We need 240 a year of the upright that carries an underwater motor pod below a small survey boat and leads its cable up. Heights are from the propeller shaft.

- **Below:** a steel socket with a 25.15 mm bore from 79 down to a seat at 61, then an M22 x 1.5 thread down to 43.
- **Above:** a clamp collar, 25.05 mm bore and 41 high. Its lower edge may stand anywhere from 204 to 239, and the pod can be turned in it.
- **Top, at 280:** a cable gland with 10 mm of M20 x 1.5 thread.
- **Inside:** two motor leads coiled to 15 mm across. Above them a rubber stopper, 19 mm across, must rest at 235 and hold up liquid resin.

A stone can push the pod with 800 N at shaft height. The lower end lives in fresh water.

The clamp needs a smooth, true outside over its whole travel, so I start from 25 mm tube drawn to h9 and only turn the ends. 6061-T6, anodised, stands fresh water.

A 17 mm bore passes the coiled leads and leaves a 4 mm wall. From 235 up I open it to 18.5 mm, the core size of the M20 x 1.5 thread; the step is the ledge for the stopper, which is squeezed there. That is also the weakest section when the collar stands highest: 800 N x 239 mm = 191 N m, over 1,074 mm³, gives 178 MPa against a yield of about 240.

At the foot an M22 x 1.5 thread, 11 mm long, draws the tube's shoulder onto the seat at 61. The full 25 mm diameter then stands in the socket's bore for 18 mm, with 0.15 to 0.2 mm of play. An anaerobic retaining compound must fill that gap all round; the tube then takes the bending there, and the thread mainly pulls. A 3 mm relief lets the shoulder seat fully.

The model, in OpenSCAD:

```openscad
// Strut. Tube drawn to h9, screwed and bonded into the socket below, tapped M20 x 1.5 for the gland above.

$fn = 96;

strut_d = 25;
strut_bore = 17;
strut_top = 280;
strut_shoulder = 61;
strut_foot = 47;
strut_thread = 22;
gland_thread = 20;
fine_pitch = 1.5;
strut_core = gland_thread - fine_pitch;
bung_z = strut_top - 45;

relief_w = 3;
gland_depth = 14;
strut_spigot = [
    [strut_thread / 2 - 1, strut_foot],
    [strut_thread / 2, strut_foot + 1],
    [strut_thread / 2, strut_shoulder - relief_w],
    [strut_thread / 2 - 1, strut_shoulder - relief_w],
    [strut_thread / 2 - 1, strut_shoulder],
    [strut_d / 2 - 0.3, strut_shoulder],
    [strut_d / 2, strut_shoulder + 0.3]
];

module strut() {
    rotate_extrude()
        polygon(concat(strut_spigot, [
            [strut_d / 2, strut_top - 0.5],
            [strut_d / 2 - 0.5, strut_top],
            [gland_thread / 2, strut_top],
            [gland_thread / 2, strut_top - gland_depth],
            [strut_core / 2, strut_top - gland_depth],
            [strut_core / 2, bung_z],
            [strut_bore / 2, bung_z],
            [strut_bore / 2, strut_foot]
        ]));
}

strut();
```
